Design the body of a small direct drive that turns a model's antenna; five a year. It stands on a 4 mm plastic deck, whose top is datum, inside a 66 mm square hood.

- Deck: 30.4 mm hole; four M4 threads below on a 45 mm circle. A centring boss, 25.97 mm, rises through it to +2.
- Encoder: 25 mm, from +14 to +19; two M2 screws from below on a 21 mm circle.
- Lower bearing: 16 × 5, from +21.
- Stator: 25 mm, from +31.5 to +39.5; its 23 mm windings span +28 to +43.
- Cap with the upper bearing: 25 mm spigot, 5 long, seated at +49; three M2.5 screws on a 30.5 mm circle.
- Leads leave at +16 and +42, with plugs already fitted, up to 10 mm wide.
- A coupling at +12 must be visible during assembly.

A knock of 20 N acts up to 324 mm up.

Shaft, stator and encoder must share one axis, so a single turned body of 6061 holds them all. The lower bearing's 16.02 mm seat and the 25.04 mm stator bore, which also takes the cap's spigot, are cut from above in one chucking. A 26 mm bore from below fits the centring boss and houses the encoder. Between them a 2 mm shoulder supports the bearing.

The outside is 36 mm, which leaves about 1.5 mm of wall either side of the cap's M2.5 threads. The 56 mm flange, 4 thick, gives the M4 heads a full seat clear of the body; the knock puts up to 6.5 N m on it.

Plugs will not pass a round lead hole, so each lead slides into an open 5 mm slot, one from each end. A 5 mm side hole shows the coupling.

CAD program (OpenSCAD, mm):

```openscad
/*
Despin housing. The encoder's lead slides into a slot from below and the stator's into one from above; their plugs stay outside.

z counts from the housing's lower end, 3.5 below the deck's top. DESPIN_Z, ENCODER_Z, LEAD_LEVELS and the sight hole's 120 count from 108 below the deck's top.
*/

$fn = 96;

CABLE_SIDE = 45;
FLANGE_PCD = 45;
DESPIN_Z = 104.5;
ENCODER_Z = 127;
CAP_PCD = 30.5;
CAP_SCREW_FROM = 105;
ENCODER_PCD = 21;
LEAD_LEVELS = [124, 150];
LEAD_SLOT_W = 5;
LEAD_GROMMET = [5, 9.5, 2.5];  // grommet: thick, long, and from its hole to the slot's end
SIGHT_D = 5;
SIGHT_SIDE = 270;
SIGHT_LEVELS = [44.5, 120];
DESPIN_HOUSING = [
    [[30, 3.5], [56, 7.5], [36, 52.5]],
    [[26, 22.5], [13, 24.5], [16.02, 30.5], [24, 35], [25.04, 52.5]]
];  // 16 H7 for a 688 bearing
EDGE = 0.3;
PITCH = 0.45;   // M2.5
CLEAR = 4.5;    // M4
TAP_DEPTH = 7;  // M2.5
EPS = 0.01;

function length_of(piece) = piece[0][len(piece[0]) - 1][1];

function reversed(points) = [for (k = [len(points) - 1 : -1 : 0]) points[k]];

// Points [radius, z] of a stepped outside or bore, with a lead-in on every edge that stands out.
function stepped(steps, bore = false) =
    let (way = bore ? -1 : 1, last = len(steps) - 1)
    [for (k = [0 : last])
        let (
            r = steps[k][0] / 2,
            start = k > 0 ? steps[k - 1][1] : 0,
            end = steps[k][1],
            before = k > 0 ? way * (r - steps[k - 1][0] / 2) : 1,
            after = k < last ? way * (r - steps[k + 1][0] / 2) : 1
        )
        each concat(
            before > 2 * EDGE ? [[r - way * EDGE, start], [r, start + EDGE]] : [[r, start]],
            after > 2 * EDGE ? [[r, end - EDGE], [r - way * EDGE, end]] : [[r, end]]
        )
    ];

module half_section(piece) {
    polygon(concat(stepped(piece[0]), reversed(stepped(piece[1], true))));
}

module circle_of(diameter, count, start = 0) {
    for (k = [0 : count - 1])
        rotate([0, 0, start + 360 * k / count])
            translate([diameter / 2, 0, 0])
                children();
}

// A place on a round face, its z pointing outward.
module radial(angle, radius, z) {
    rotate([0, 0, angle])
        translate([radius, 0, z])
            rotate([0, 90, 0])
                children();
}

// A hole down from the origin; a blind one ends in the drill's point.
module drill(d, depth, point = false) {
    translate([0, 0, -depth])
        cylinder(d = d, h = depth + EPS);
    if (point)
        translate([0, 0, -depth - 0.3 * d])
            cylinder(r1 = 0, r2 = d / 2, h = 0.3 * d);
}

module tap_blind(d) {
    drill(d, TAP_DEPTH);
    drill(d - PITCH, TAP_DEPTH + 3 * PITCH, point = true);
}

SLOT_ENDS = [
    LEAD_LEVELS[0] + LEAD_GROMMET[2] - DESPIN_Z,
    LEAD_LEVELS[1] - LEAD_GROMMET[2] - DESPIN_Z
];

slot = [DESPIN_HOUSING[0][1][0], LEAD_SLOT_W, length_of(DESPIN_HOUSING)];

module housing() {
    difference() {
        rotate_extrude()
            half_section(DESPIN_HOUSING);

        circle_of(FLANGE_PCD, 4)
            translate([0, 0, -EPS])
                cylinder(d = CLEAR, h = DESPIN_HOUSING[0][1][1] + 2 * EPS);

        translate([0, 0, length_of(DESPIN_HOUSING)])
            circle_of(CAP_PCD, 3, CAP_SCREW_FROM)
                tap_blind(2.5);

        translate([0, 0, ENCODER_Z - DESPIN_Z])
            circle_of(ENCODER_PCD, 2)
                rotate([180, 0, 0])
                    drill(2, DESPIN_Z + DESPIN_HOUSING[1][2][1] - ENCODER_Z + EPS);

        rotate([0, 0, CABLE_SIDE]) {
            translate([0, -slot[1] / 2, SLOT_ENDS[0] - slot[2]])
                cube(slot);
            translate([0, -slot[1] / 2, SLOT_ENDS[1]])
                cube(slot);
        }

        radial(SIGHT_SIDE, DESPIN_HOUSING[0][2][0] / 2, SIGHT_LEVELS[1] - DESPIN_Z)
            drill(SIGHT_D, DESPIN_HOUSING[0][2][0] / 2);
    }
}

housing();
```
